Grease must stay with the gears and out of the motor behind them. Please close the ring-shaped opening between a drive's case and its turning carrier plate.

The plate is 71 mm across and 4 mm thick, and turns at up to 23 rad/s. Take its rear face as datum. The case bore is 96.2 mm and narrows to 95.7 mm at a shoulder 1.5 mm ahead of the datum, facing rearward. The planet wheels have to pass that shoulder first, so your part goes in after them, from behind. The motor's rotor turns 0.4 mm behind the datum.

There is no load beyond thrown grease. Friction should be nil, as the joints must turn freely by hand. Nine go into each robot, 1,350 a year.

A rubbing lip 71 mm across would seal better, but it drags. The shield is a flat ring that leaves a 0.2 mm gap round the plate: its bore is 71.4 mm. Thick grease doesn't readily creep through so narrow a gap.

The outside is 96.14 mm, 0.03 mm a side less than the bore. That leaves room for adhesive and still centres the ring well enough to keep the gap open all round. It is bonded against the shoulder, which sets its depth without a fixture.

At 1 mm thick it lies wholly over the plate's 4 mm edge and stays 0.9 mm clear of the rotor. A flat ring can be laser cut from 5052 sheet, but a laser holds only about 0.1 mm either way, and the outside has just 0.06 mm of play in the bore. So the rings are cut 0.5 mm oversize outside, then stacked on a mandrel and turned to 96.14 mm.

The model, in CadQuery:

```python
"""Leg grease shield. z points forward from the ring's own rear face, which lies 0.5 mm ahead of the carrier plate's."""

import cadquery as cq

GLUE_GAP = 0.06
BORE = 96.2
CARRIER_D = 71
SHIELD_T = 1
SHIELD_GAP = 0.2

shield = (
    cq.Workplane("XY")
    .circle((BORE - GLUE_GAP) / 2)
    .circle(CARRIER_D / 2 + SHIELD_GAP)
    .extrude(SHIELD_T)
)

result = shield
```
